We need the beam that joins the two feet of a seam sealing machine, 300 a year. Take the left foot's inner side as datum: the right foot's inner side is 777.7 mm to the right of it. Both feet are 69.85 mm high.

The sealing rollers press down on a post that stands on the left foot, 60 mm left of the datum, with 590 N. The column on the right foot takes the same force upwards, so the beam has to close the loop.

A drive shaft runs along the beam, its axis 49.9 mm above the tops of the feet. Its bearing stand has two 6.6 mm slots, 42.7 mm from the datum, 17.9 and 51.9 mm behind the column's front face. A sheet cover over the shaft has 4.5 mm holes at 47.7, 357.7 and 667.7 mm, 104 mm behind that face. Both are fitted from above only. The machine stands in a sewing shop and is rolled between bays.

The beam has to carry bending from foot to foot and give the shaft drive a flat deck. I take 120.65 x 69.85 x 4.76 tube in S235, sawn square to 777.7 mm, welded to both feet and powder coated.

The tube lies flat. Its top is then level with the feet, and the shaft passes 50 mm above it. On edge it would rise 51 mm higher, into the shaft, and its 70 mm width would miss the cover's holes at 104 mm.

Bending is greatest at the right foot: 590 N x 0.838 m = 494 N m. With a section modulus of about 39 cm³ that is 13 MPa, so the size serves stiffness, not strength.

As nobody can reach a nut inside, the top wall is tapped: two M6 for the stand and three M4 for the cover. The 4.76 mm wall gives nearly five turns of M6. The threads are masked during coating.

CAD program (CadQuery, mm):

```python
"""Cross beam.

x = 0 is the left foot's inner side, y = -30 the column's front face, z = 0 the underside.
COLUMN_X, NIP_X, BEAM_X, STAND_X and COVER_SCREWS count x from a point 22.3 mm left of that inner side.
"""

import cadquery as cq

TUBE_W, TUBE_H, TUBE_WALL, TUBE_R = 120.65, 69.85, 4.76, 7
FRONT = -30
COLUMN_X = 800
NIP_X = -38
MID = FRONT + TUBE_H / 2
BEAM_X = NIP_X + TUBE_W / 2
STAND_X = 45
STAND_HOLES = [(20, y) for y in (-17, 17)]
COVER_SCREWS = [(x, 74) for x in (70, 380, 690)]


def box_tube(length, width, height, wall, radius):
    """A tube along X with rounded corners, its low corner at the origin."""
    bore = (
        cq.Workplane("XY", origin=(0, wall, wall))
        .box(length, width - 2 * wall, height - 2 * wall, centered=False)
        .edges("|X")
        .fillet(radius - wall)
    )
    return (
        cq.Workplane("XY")
        .box(length, width, height, centered=False)
        .edges("|X")
        .fillet(radius)
        .cut(bore)
    )


result = (
    box_tube(COLUMN_X - BEAM_X, TUBE_W, TUBE_H, TUBE_WALL, TUBE_R)
    .translate((0, FRONT, 0))
    .copyWorkplane(cq.Workplane("XY", origin=(0, 0, TUBE_H)))
    .pushPoints([(STAND_X + x - BEAM_X, MID + y) for x, y in STAND_HOLES])
    .circle(6 / 2)
    .cutBlind(-TUBE_WALL)
    .pushPoints([(x - BEAM_X, y) for x, y in COVER_SCREWS])
    .circle(4 / 2)
    .cutBlind(-TUBE_WALL)
)
```
